Two short pillars on a pipetting station stop the descending head at a height the user sets. Please design the pillar.

Heights are from the deck's top face. The deck offers a blind socket 6.1 mm wide and 14 mm deep. A knob on an M4 threaded rod screws into the pillar from above. The rod hangs 39 mm below the knob, and the knob's underside must adjust from 48 to 83 mm. Under the rod sits a friction spring, 3.1 mm outside and 18 mm long when solid.

The head can land with 480 N, up to 1 mm off the pillar's axis. If someone shoves it sideways while it is low, allow 100 N at 55 mm height with the knob right down. The pillar is wiped with ethanol. We build 400 a year.

The sideways shove decides the steel. I use 6 mm bright bar, which fits the socket with room for retaining compound, and it stands 48 mm above the deck so that the knob can reach its lowest setting.

The post must be hollow for rod and spring. At the deck that leaves a tube of 6 mm outside and 4.2 mm inside, with a section modulus of 16.1 mm³. The stress is 100 x 55 / 16.1 = 342 MPa. Annealed free-cutting stainless would take a bend; 17-4PH does not. The 480 N landing, 1 mm off centre, adds about 63 MPa.

M4 thread runs through the top 17 mm only. Below it the 4.2 mm bore, drilled from underneath, lets the rod pass freely. With the knob right down, the 62 mm post leaves 23 mm under the rod for a spring that is 18 mm solid. The outside stays as drawn; the lathe faces, drills and taps.

CAD program (build123d, mm):

```python
"""Post."""

from build123d import *

POST_D = 6
POST_H = 48
POST_ROOT = 14
POST_TAP = 17
POST_BORE = 4.2
UP = (0, 0, 1)
UNDER = (Align.CENTER, Align.CENTER, Align.MAX)


def at(x, y, z, out=UP):
    return Location(Plane((x, y, z), z_dir=out))


def drill(places, d, deep):
    with Locations(*places):
        Cylinder(d / 2, deep, align=UNDER, mode=Mode.SUBTRACT)


with BuildPart() as post:
    with Locations((0, 0, POST_H)):
        Cylinder(POST_D / 2, POST_H + POST_ROOT, align=UNDER)
    drill([at(0, 0, POST_H - POST_TAP)], POST_BORE, POST_H)
    drill([at(0, 0, POST_H)], 4, POST_TAP)

result = post.part
```
